Please join a vertical toothed belt to the carriage that it lifts.

Datum: the carriage's flat mounting face, level with the belt's smooth back. "Out" is away from the face, "aside" is away from the belt's back, "up" is along the belt.

- Belt: 6 wide, from 28 to 34 out.
- A bought toothed jaw, 22 x 22, lies on the belt's toothed side. It has M3 threads at 24 and 38 out, at the jaw's mid-height and 0 up, one on each side of the belt.
- Carriage: M3 threads at 12.2 aside, 6 up and 6 down.
- Fixed wall at 44 out.
- An 8 mm guide rod runs parallel to the belt, centred 11 out and 15.2 aside.

The motor can pull 47 N along the belt, in both directions, thousands of times a week. Screws at the jaw are driven from the side. We build 1,000 instruments a year with one each.

The belt runs 28 mm off the carriage, so 47 N acts on a short arm. An angle in 2 mm galvanised sheet, laser-cut and folded once, spans the gap.

Its long leg lies flat on the belt's back and stands on edge to the pull. With 22 mm of height the section is 2 x 22²/6 = 161 mm³, and 47 N x 29 mm gives 8.5 MPa. The same 22 mm covers the jaw, so the belt is gripped over the jaw's whole length. The leg ends 42 mm out, 2 mm short of the fixed wall.

The foot turns aside for 18 mm and takes the two carriage screws, 12 mm apart. Each sees about 47 x 31/12 = 121 N. The foot, not the leg, is stressed most, as the pull peels one end of the fold off the carriage. 121 N acts 8.5 mm from the screw head's edge and bends half the foot's height: 121 x 8.5/(11 x 2²/6) = 140 MPa. When the pull reverses, that end presses on the carriage, so the stress comes and goes but doesn't change sign. DX51D sheet, with a tensile strength of at least 270 MPa, bears about 165 MPa in such pulses. The foot holds, with little to spare. The foot is thin enough to pass behind the guide rod, 5 mm clear.

All four holes are 3.4 mm. The foot's screws lie behind the guide rod, where no straight key reaches them, so tighten them before the carriage goes on its rods. After that the clamp stays put, and the belt and jaw settle to it: the jaw's holes leave them 0.2 mm each way, out and up, before tightening.

The part in build123d (millimetres):

```python
"""Belt clamp.

Drawn where it sits in the instrument. The carriage's face is at x = 108, and out is -x.
The belt's back is at y = 6.77, and aside is +y. Up is +z, from z = 280.
"""

from math import pi, sqrt
from build123d import *

X, Y, Z = Vector(1, 0, 0), Vector(0, 1, 0), Vector(0, 0, 1)
ADD = Mode.ADD
CUT = Mode.SUBTRACT


def at(point, way=Z):
    """A place whose z axis points along way: out of the work, for a screw."""
    way = Vector(way)
    return Location(Plane(origin=point, x_dir=Y if abs(way.X) > 0.5 else X, z_dir=way))


def spots(way, points):
    return [at(p, way) for p in points]


CHASSIS = 2.0
MOTOR_TEETH = 20
BELT_U = 74
BACK_PLATE = (108, 112)
CLAMP_Z = 280
clamp_foot_screws = spots(-X, [(BACK_PLATE[0] - CHASSIS, 19, CLAMP_Z + z) for z in (-6, 6)])
BELT_V = MOTOR_TEETH / pi  # the belt's pitch line
CLAMP_US = (BELT_U - 4, BELT_U + 10)  # one screw on each side of the belt
clamp_screws = spots(Y, [(u, BELT_V + 0.4 + CHASSIS, CLAMP_Z) for u in CLAMP_US])


def slab(x0, x1, y0, y1, z0, z1, mode=ADD):
    with Locations(((x0 + x1) / 2, (y0 + y1) / 2, (z0 + z1) / 2)):
        Box(abs(x1 - x0), abs(y1 - y0), abs(z1 - z0), mode=mode)


def rods(places, d, z0, z1, mode=ADD):
    """A cylinder along each place's z."""
    with Locations(*[p * Pos(0, 0, (z0 + z1) / 2) for p in places]):
        Cylinder(d / 2, abs(z1 - z0), mode=mode)


def holes(places, d, depth=8, start=-1):
    """Through holes under each place, from start to depth."""
    rods(places, d, -start, -depth, CUT)


def outline(points, inset=0.0):
    """A sketch from corners (x, y) or (x, y, radius); ("arc", x, y) lies on an arc between its neighbours."""
    points = list(points)
    points = points[1:] + points[:1] if points[0][0] == "arc" else points
    with BuildSketch() as sketch:
        with BuildLine():
            for a, b, c in zip(points, points[1:] + points[:1], points[2:] + points[:2]):
                if b[0] == "arc":
                    ThreePointArc(a[:2], b[1:], c[:2])
                elif a[0] != "arc":
                    Line(a[:2], b[:2])
        make_face()
        for x, y, r in (p for p in points if len(p) == 3 and p[0] != "arc"):
            fillet(sketch.vertices().sort_by_distance((x, y, 0))[0], r)
        if inset:
            offset(amount=-inset, kind=Kind.INTERSECTION, mode=Mode.REPLACE)
    face = sketch.sketch.faces()[0]
    return face if face.normal_at().Z > 0 else -face


def flange(a, b, out, up, reach, t):
    """A right-angled flange, bent to an inner radius of t. a to b is its outer corner; the sheet arrives along out and ends 2 t short of it."""
    a, b, out, up = map(Vector, (a, b, out, up))
    k = 1 - sqrt(0.5)
    section = [(-2 * t, 0), ("arc", -2 * t * k, 2 * t * k), (0, 2 * t), (0, reach), (-t, reach), (-t, 2 * t), ("arc", -t - t * k, t + t * k), (-2 * t, t)]
    extrude(Plane(a, x_dir=out, z_dir=out.cross(up)) * outline(section), (b - a).length, dir=(b - a).normalized())


t, u, v = CHASSIS, BACK_PLATE[0], BELT_V + 0.4
with BuildPart() as clamp:
    slab(CLAMP_US[0] - 4, u - 2 * t, v, v + t, CLAMP_Z - 11, CLAMP_Z + 11)
    flange((u, v, CLAMP_Z - 11), (u, v, CLAMP_Z + 11), X, Y, 18, t)
    holes(clamp_foot_screws + clamp_screws, 3.4, 3)

result = clamp.part
```
